A touch display sits in the front of a freezer door that is filled with poured foam. Something must keep the foam out of the display's space; that is your part. It is placed against the inside of the 0.6 mm skin before foaming.

Sizes are from the middle of the display window and from the door's front face. The window is 92 mm square. The display's frame enters it with a collar 91.6 mm square, and the electronics reach 14 mm back. Their cable leaves to the right, 31 mm above the middle, and must get into a trough along the door's top. The trough's floor lies 19.5 to 22 mm above the middle and is cut out for your part, 97.4 mm wide and to 23.2 mm back; foam stays below it. The trough's lid is 61 mm above the middle.

The gasket groove crosses behind, just under 35 mm back, and the door needs some foam in front of it against frost and dew. The display must stay replaceable. We build 2,000 doors a year.

An open box, 97 mm square outside and 93 mm inside, stands behind the window. Its walls keep 0.5 mm clear of the window's edge, so the display's collar passes freely and the display can be taken out later.

The floor's inner face is 21 mm behind the door's front. That leaves 7 mm behind the electronics for wires. Its outer face is at 23 mm, so almost 12 mm of foam remains in front of the gasket groove. A deeper box would take that insulation away.

The cable leaves through a notch in the right wall, 12 mm high and open to the front, so that the mould needs no slide for it. The skin closes that side, so the cable is threaded through from inside the box before the display goes in. The notch starts 25 mm above the middle, 3 mm higher than the trough's floor, and is out of the foam's reach once the joints below it are taped.

I mould it in ABS with 2 mm walls and floor. Walls that taper by 1° let it leave the mould. Once the foam has set, it backs the box all round below the trough.

The box alone doesn't keep the foam out. Its rim only lies on the skin, and the cut-out in the trough's floor leaves a gap of 0.2 mm behind the box and up to 0.6 mm beside it; rising foam would creep through both. So I have these joints covered with adhesive tape 20 mm wide on the foam's side, round the rim below the trough and along the edge of the cut-out. Half its width sticks to the box, the other half to the skin or the trough's floor, and the strips overlap where they meet. The tape is laid by hand from the door's open back, once box and trough are in place and before the foam is poured. It takes about 0.4 m a door.

The part in FreeCAD (millimetres):

```python
"""Display pocket. The door's front face is at y = -60, with y running back into the door; the window's middle is at x = 0, z = 748.5."""

import math

import FreeCAD as App
import Part
from FreeCAD import Vector

SKIN = 0.6
WALL = 2.5
DOOR_Y = -60
FASCIA_Z = 748.5
WINDOW = 92


def span(half, middle=0):
    return middle - half, middle + half


def outline(x, y, z, r=0):
    """A rectangle across the y axis, with corners of radius r."""
    (x0, x1), (z0, z1) = x, z
    if not r:
        return Part.makePolygon([
            Vector(x0, y, z0), Vector(x1, y, z0),
            Vector(x1, y, z1), Vector(x0, y, z1), Vector(x0, y, z0),
        ])
    m = r * (1 - math.sqrt(0.5))  # from the sides to the middle of a corner arc
    curves = [
        Part.LineSegment(Vector(x0 + r, y, z0), Vector(x1 - r, y, z0)),
        Part.Arc(Vector(x1 - r, y, z0), Vector(x1 - m, y, z0 + m), Vector(x1, y, z0 + r)),
        Part.LineSegment(Vector(x1, y, z0 + r), Vector(x1, y, z1 - r)),
        Part.Arc(Vector(x1, y, z1 - r), Vector(x1 - m, y, z1 - m), Vector(x1 - r, y, z1)),
        Part.LineSegment(Vector(x1 - r, y, z1), Vector(x0 + r, y, z1)),
        Part.Arc(Vector(x0 + r, y, z1), Vector(x0 + m, y, z1 - m), Vector(x0, y, z1 - r)),
        Part.LineSegment(Vector(x0, y, z1 - r), Vector(x0, y, z0 + r)),
        Part.Arc(Vector(x0, y, z0 + r), Vector(x0 + m, y, z0 + m), Vector(x0 + r, y, z0)),
    ]
    return Part.Wire([c.toShape() for c in curves])


def block(x, y, z, r=0, taper=0):
    """A rectangle, extruded from the first limit of y to the second, narrowing by taper."""
    start, end = y
    inset = (end - start) * math.tan(math.radians(taper))
    far_x = x[0] + inset, x[1] - inset
    far_z = z[0] + inset, z[1] - inset
    far_r = r - inset if r else 0
    return Part.makeLoft([outline(x, start, z, r), outline(far_x, end, far_z, far_r)], True, True)


# Before foaming, tape 20 mm wide seals the rim and the trough's cut-out on the foam's side
half = WINDOW / 2 + WALL
pocket = block(span(half), (DOOR_Y + SKIN, -37), span(half, FASCIA_Z), 4, 1)
pocket = pocket.cut(block(span(half - 2), (DOOR_Y + SKIN, -39), span(half - 2, FASCIA_Z), 2, 1))
pocket = pocket.cut(block(span(5, half), (DOOR_Y, -43), span(6, FASCIA_Z + 31), 0, 3))  # cable notch

result = pocket
Part.show(result)
```
